A carbon rod of a fast delta robot needs a forked end that pivots on a cross shaft, 2,400 a year, as light as it can be. From the pivot axis: the shaft's end is a tongue 5.2 mm thick and 8 mm high with a boss 6 mm wide, reaching 4 mm beyond; a 3 mm screw runs through it in two flanged bearings (7 mm outside, 3 mm wide, flange 8.1 x 0.8) whose outer faces are 12 mm apart; and the tube, 10 mm outside and 8 inside, starts at 19.6 mm with a 2.5 mm cross hole at 25.5 mm, parallel to the pivot. The rod takes 100 N and leans 47.4° toward a bearing block whose screw heads stand 18.35 mm from the pivot.

The forks move with every stroke, so they are 7075 aluminium, milled from 12 mm square bar and anodised. Both bearing seats and the pin's hole are reamed in one set-up, before the slot is cut, because they must be parallel or the rods twist the platform.

The slot is 6.2 mm wide for the 6 mm boss and 21 mm deep, to 15 mm past the pivot axis, so the tongue can swing. The seats are 7.02 mm, with a gap for retaining compound, and 0.1 mm of room under each flange takes up the bar's tolerance.

A 7.9 mm spigot, 12 mm long, is bonded into the tube. The pin through both sets the rod's length and the fork's angle while the bond cures.

At 47.4° a square shoulder would reach 18.4 mm toward the block and touch the screw heads. A 1 mm chamfer round it leaves 0.6 mm.

The model, in CadQuery:

```python
"""Fork. Rod end: the pivot lies along x, and the spigot is bonded and pinned in the carbon tube."""

import cadquery as cq

PIN_BEARING = (3, 7, 3, 8.1, 0.8)
FLANGE_ROOM, BOND_GAP = 0.4, 0.02                   # round a bearing's flange; for retaining compound
FLANGE_FLOAT = 0.1                                  # under a fork bearing's flange: it takes up the bar's tolerance
FORK_W, FORK_SLOT, FORK_FLOOR, FORK_L, FORK_SPIGOT = 12, 6.2, 15, 19.5, (7.9, 12)
FORK_EDGE = 1                                       # a chamfer round the shoulder clears the keeper screws' heads at full swing
ROD_PIN, ROD_PIN_Z = (2.5, 10), 25.5                # through tube and spigot: it clocks the fork and sets the length
TIGHT = -0.02
LEAD = 0.4                                          # lead-in chamfer of seats and spigots


def bearing_seat(half, bearing, deeper=0):
    """One bore through, with room for retaining compound, and a recess for a bearing's flange at each end (x, radius)."""
    r, f, x = (bearing[1] + BOND_GAP) / 2, (bearing[3] + FLANGE_ROOM) / 2, half - bearing[4] - deeper
    side = [(x - 0.3, r), (x, r + 0.3), (x, f), (half, f), (half, 0)]
    return (
        cq.Workplane("XY")
        .polyline([(-a, b) for a, b in side[::-1]] + side)
        .close()
        .revolve(360, (0, 0, 0), (1, 0, 0))
    )


body = (
    cq.Workplane("YZ")
    .moveTo(-FORK_W / 2, 0)
    .threePointArc((0, -FORK_W / 2), (FORK_W / 2, 0))
    .lineTo(FORK_W / 2, FORK_L)
    .lineTo(-FORK_W / 2, FORK_L)
    .close()
    .extrude(FORK_W / 2, both=True)
    .faces(">Z").edges().chamfer(FORK_EDGE)
)
spigot = (
    cq.Workplane("XY", origin=(0, 0, FORK_L))
    .circle(FORK_SPIGOT[0] / 2)
    .extrude(FORK_SPIGOT[1])
    .faces(">Z").edges().chamfer(LEAD)
)
slot = cq.Workplane("XY", origin=(0, 0, -FORK_W)).box(
    FORK_SLOT, 2 * FORK_W, FORK_W + FORK_FLOOR, centered=(True, True, False)
)
pin_hole = (
    cq.Workplane("YZ", origin=(0, 0, ROD_PIN_Z))
    .circle((ROD_PIN[0] + TIGHT) / 2)
    .extrude(FORK_SPIGOT[0], both=True)
)

fork = (
    body.union(spigot)
    .cut(slot)
    .cut(bearing_seat(FORK_W / 2, PIN_BEARING, FLANGE_FLOAT))
    .cut(pin_hole)
)

result = fork
```
